A floor-standing circuit breaker of up to 200 kg is lifted by crane on two of these eyes, with slings that hang straight down from a spreader beam, so each carries 200 × 9.81 / 2 = 981 N. The eye stands on the back of the cabinet's upright rear wall, a 5 mm sheet of S235 that is flat and free for 290 mm below its top edge. The breaker's centre of mass lies 72 mm behind the wall's back face, and the eye's centre must stand over it, level with the wall's top edge. The riggers' shackles need a 24 mm hole. The sling runs up through a gap 95 mm wide between two insulating columns. The cabinet stands indoors. 1200 are needed a year.

The pull acts 72 mm behind the wall, so the lug is a bracket loaded with 981 N × 72 mm = 71 N m. I stand a flat plate on edge, in the plane of the pull, where 5 mm is ample. Its root is 120 mm tall, which gives 71 000 / (5 × 120² / 6) = 6 MPa and spreads the moment over the thin wall. The root ends 10 mm below the wall's top edge, so a weld fits all round it.

Two straight edges run from the root to a 24 mm radius round the eye. That leaves 12 mm of steel beside the 24 mm hole: 981 / (2 × 12 × 5) = 8 MPa. A shorter reach would miss the centre of mass, and the breaker would hang tilted.

S235 welds readily to the wall of the same steel and is zinc plated with it. The outline and the hole are laser-cut in one pass, with no bend and no machining.

The model, in CadQuery:

```python
"""Lifting lug. x is the product's y, to the rear from the cabinet's front; y is its z, up from the ground.
The wall's back face is x = 200, and its top edge y = 490."""

from math import acos, atan2, cos, degrees, radians, sin
import cadquery as cq


def polar(radius, angle, about):
    return about + cq.Vector(radius * cos(radians(angle)), radius * sin(radians(angle)))


def heading(a, b):
    return degrees(atan2(b.y - a.y, b.x - a.x))


def layer(start, thickness):
    return start, start + thickness


WALL_Y = layer(195, 5)
LIFT_LUG_T = 5
LIFT_LUG_Z = (360, 480)
LIFT_EYE, LIFT_EYE_D, LIFT_EYE_R = cq.Vector(272, 490), 24, 24  # y and z, over the centre of mass, so that the breaker hangs level


roots = [cq.Vector(WALL_Y[1], z) for z in LIFT_LUG_Z]
tangents = [polar(LIFT_EYE_R, heading(LIFT_EYE, p) + side * degrees(acos(LIFT_EYE_R / (p - LIFT_EYE).Length)), LIFT_EYE) for p, side in zip(roots, (1, -1))]

result = (
    cq.Workplane("XY")
    .moveTo(tangents[1].x, tangents[1].y)
    .lineTo(roots[1].x, roots[1].y)
    .lineTo(roots[0].x, roots[0].y)
    .lineTo(tangents[0].x, tangents[0].y)
    .threePointArc(polar(LIFT_EYE_R, 0, LIFT_EYE), tangents[1])
    .close()
    .moveTo(LIFT_EYE.x, LIFT_EYE.y)
    .circle(LIFT_EYE_D / 2)
    .extrude(LIFT_LUG_T / 2, both=True)
)
```
